- Seat of a two-person bench and lid of the box below; it should look like boards.
- Datum: hinge axis at mid-length; y rearward, z up. Shut, the seat falls 1° rearward.
- Pivots: 20 mm round, flats 14 mm apart facing front and rear, tips at x ±569, roots at ±591.
- Supports, 20 mm below the axis along the seat's slope: steel-backed rails at y −392 and −12; under the ends, ledges beyond x ±569, from y −320 to −38.
- Fixed parts: front rail's edge at y −423; a strip 20 mm behind the axis; arms at x ±589.
- Open, it leans on uprights at y 44, z 161, beyond x ±553.
- Hasp fitting: two 4.8 mm screws from below at x ±33, y −419.5, entering 16 mm.
- Load: 1,335 N from each sitter. Lifting: 30 N at most.
- −20 to 50 °C; 40,000 a year.

Lifting force asks for a light lid, and sitters for a deep one. A ribbed PP moulding gives both: a 3.2 mm skin, with ribs that make it 51 mm deep between the supports and 33 mm at its edges.

The ribs from front to rear stand 32 mm apart. One sitter on a line at mid-span, carried by twelve of them, gives 1,335 × 380/4/12/1,066 ≈ 10 MPa. Short-term yield is about 25 MPa at 23 °C but only about 16 MPa at 50 °C. Ribs 63 mm apart would save about 0.55 kg, but only six would carry the sitter, at 1,335 × 380/4/6/1,150 ≈ 18 MPa: overloaded by some 15% on a hot day. The lid weighs about 3.6 kg, so lifting its front edge takes 3.6 × 9.81 × 210/430 ≈ 17 N, within the 30 N allowed. Rib crossings are rounded by 1.5 mm to avoid notches. Four shallow grooves part the top into five boards and hide the sink marks of the thicker ribs under them.

Each end has a keyhole 19 mm deep, open to the rear. Its 14.4 mm throat passes the pivot's flats only when the lid stands upright, so a shut lid cannot be pulled off.

At 1,168 mm long, the lid has 4 mm of side play on the pivots' tips and cannot reach the arms, 5 mm away. Two bosses take the hasp's screws.

CAD program (CadQuery, mm):

```python
"""Seat lid."""

from math import radians, tan
import cadquery as cq

WALL = 3  # moulded wall
DRAFT = 0.6
LEAN = 3.5  # legs and long walls lean inward
SEAT_FALL = 1
GAP = 0.3  # play between mouldings
FIT = 0.2  # play on each side of a tube, tongue or shaft in its socket
POST_D = 5  # posts under floor and seat, where the melt enters
TAPER, SLOPE = tan(radians(DRAFT)), tan(radians(LEAN))
PILOT_D = 3.8
BOSS_D = 9.6
FOOT_Y = 305
RIB = 2.6
WALL_SET = 14
FLOOR_TOP = 70
WALL_Y = FOOT_Y - FLOOR_TOP * SLOPE - WALL_SET
WALL_AT = cq.Location((0, -WALL_Y, FLOOR_TOP), (1, 0, 0), -LEAN)
FRONT_BEAM = (25, 35)
FRONT_BEAM_SET = 19.7
FRONT_BEAM_H = 318.5
FRONT_BEAM_AT = WALL_AT * cq.Location((0, FRONT_BEAM_SET + FRONT_BEAM[0] / 2, FRONT_BEAM_H))
HINGE_Y, HINGE_Z = 158, 420.5
LID_L, LID_FRONT, LID_REAR, LID_TOP, LID_LOW, LID_EDGE = 1168, -430, 14, 13, -20, 3
GROOVE_PITCH, GROOVE_W, GROOVE_DEPTH = 97, 3, 1
LID_T, LID_SKIRT, LID_RIB, LID_COLUMNS, LID_CHEEK, LID_HEEL = 3.2, 3.5, 2.3, 36, 13, 9  # ribs 32 mm apart carry a sitter at 50 C
GROOVE_RIB = 2.6  # thicker under a groove, which hides its sink mark
LID_CELL_R = 1.5  # no notch where the loaded ribs cross
LID_BELLY, LID_BELLY_X, LID_BELLY_SET, LID_RAMP = 18, 560, (58, 36), 55  # the ribs deepen toward the middle
LID_AT = cq.Location((0, HINGE_Y, HINGE_Z), (1, 0, 0), -SEAT_FALL)
PIVOT_D = 20
PIVOT_FLATS = 14
KEYHOLE_L = 19
HUB_CORE_D, HUB_CORE = 4, (-11, 8.2)  # cores out the corners in front of a keyhole
LEAF_SCREW = (33, 10.5)


def spans(ribs, rib):
    """The gaps between ribs of one thickness."""
    return [(a + rib / 2, b - rib / 2) for a, b in zip(ribs, ribs[1:])]


def spaced(half, count):
    return [half * (2 * k / count - 1) for k in range(count + 1)]


def rounded(length, width, r):
    return cq.Sketch().rect(length, width).vertices().fillet(r)


LID_MIDDLE = (LID_FRONT + LID_REAR) / 2
GROOVE_YS = [LID_MIDDLE + (k - 1.5) * GROOVE_PITCH for k in range(4)]
LID_POSTS = [(x, LID_MIDDLE) for x in spaced(LID_L / 2 - LID_CHEEK, LID_COLUMNS)[6::12]]
LEAF_SCREWS = [(side * LEAF_SCREW[0], LEAF_SCREW[1]) for side in (-1, 1)]


def lid_pockets():
    """Cells between the ribs, which run over both beams, under and between the grooves, and from front to rear."""
    slant = (LID_TOP - LID_LOW) * TAPER
    half = LID_L / 2 - LID_CHEEK
    columns = spans((-LID_L / 2 + WALL - LID_RIB / 2 + slant, *spaced(half, LID_COLUMNS), LID_L / 2 - WALL + LID_RIB / 2 - slant), LID_RIB)
    ribs = [(GROOVE_YS[0] + k * GROOVE_PITCH / 2, LID_RIB if k % 2 else GROOVE_RIB) for k in range(8)]
    deck = (LID_AT.inverse * FRONT_BEAM_AT * cq.Location((0, 0, FRONT_BEAM[1] / 2))).toTuple()[0][1]
    ribs = [(LID_FRONT, 2 * (LID_SKIRT + slant)), (deck, LID_RIB), *ribs, (LID_REAR, 2 * (WALL + slant))]
    rows = [(a + u / 2, b - v / 2) for (a, u), (b, v) in zip(ribs, ribs[1:])]
    cells = [
        rounded(x1 - x0, y1 - y0, LID_CELL_R).moved(cq.Location(((x0 + x1) / 2, (y0 + y1) / 2, 0)))
        for x0, x1 in columns
        for y0, y1 in rows
    ]
    under = cq.Workplane("XY", origin=(0, 0, LID_TOP - LID_T))
    pockets = under.placeSketch(*cells).extrude(LID_LOW - LID_BELLY - LID_TOP, taper=-DRAFT)

    top = cq.Workplane("XY", origin=(0, 0, LID_TOP))
    posts = top.pushPoints(LID_POSTS).circle((POST_D + 0.5) / 2).extrude(-60, taper=DRAFT)
    hub = PIVOT_D / 2 + GAP + WALL
    hub_l = KEYHOLE_L + RIB
    hubs = (
        top.pushPoints([(side * (LID_L - hub_l) / 2, (LID_REAR - hub - 0.3) / 2) for side in (-1, 1)])
        .rect(hub_l, LID_REAR + hub + 0.3)
        .extrude(-LID_TOP - hub, taper=DRAFT)
    )
    # bosses for the hasp's leaf, each on a rib
    bosses = [(x, LID_FRONT + y) for x, y in LEAF_SCREWS]
    boss_posts = top.pushPoints(bosses).circle((BOSS_D + 0.4) / 2).extrude(-60, taper=DRAFT)
    pilots = under.pushPoints(bosses).circle((PILOT_D - 0.5) / 2).extrude(-40, taper=-DRAFT)
    return pockets.cut(posts).cut(hubs).cut(boss_posts).union(pilots)


def lid_socket(side):
    """A keyhole, open to the rear; its throat passes the pivot only across the flats."""
    throat, r = PIVOT_FLATS / 2 + FIT, PIVOT_D / 2 + FIT
    depth = side * (KEYHOLE_L + 1)
    plane = cq.Workplane("YZ", origin=(side * (LID_L / 2 - KEYHOLE_L), 0, 0))
    half = [(0, throat), (LID_REAR - 3, throat), (LID_REAR + 1, throat + 1.5)]
    hole = plane.circle(r).extrude(depth, taper=-DRAFT)
    slot = plane.polyline([(y, -z) for y, z in half] + half[::-1]).close().extrude(depth, taper=-DRAFT)
    cores = (
        plane.pushPoints([(HUB_CORE[0], up * HUB_CORE[1]) for up in (-1, 1)])
        .circle(HUB_CORE_D / 2)
        .extrude(depth, taper=-DRAFT)
    )
    return hole.union(slot).union(cores)


lid = (
    cq.Workplane("XY", origin=(0, LID_MIDDLE, LID_LOW))
    .placeSketch(rounded(LID_L, LID_REAR - LID_FRONT, 4))
    .extrude(LID_TOP - LID_LOW, taper=DRAFT)
    .faces(">Z")
    .edges()
    .chamfer(LID_EDGE)
)

profiles = cq.Workplane("YZ", origin=(-LID_L, 0, 0))
groove_floor = GROOVE_W / 2 - GROOVE_DEPTH / tan(radians(60))
for y in GROOVE_YS:
    profiles = profiles.polyline(
        [
            (y - GROOVE_W / 2, LID_TOP),
            (y - groove_floor, LID_TOP - GROOVE_DEPTH),
            (y + groove_floor, LID_TOP - GROOVE_DEPTH),
            (y + GROOVE_W / 2, LID_TOP),
        ]
    ).close()
profiles = profiles.polyline([(0, LID_LOW), (LID_REAR, LID_LOW), (LID_REAR, LID_LOW + LID_HEEL)]).close()  # clears the rear rail
lid = lid.cut(profiles.extrude(2 * LID_L))

belly_front, belly_rear = LID_FRONT + LID_BELLY_SET[0], -LID_BELLY_SET[1]
belly = (
    cq.Workplane("XY", origin=(0, (belly_front + belly_rear) / 2, LID_LOW))
    .rect(2 * LID_BELLY_X, belly_rear - belly_front)
    .extrude(-LID_BELLY, taper=LID_RAMP)
)
lid = lid.union(belly).cut(lid_pockets()).cut(lid_socket(-1)).cut(lid_socket(1))

result = lid
```
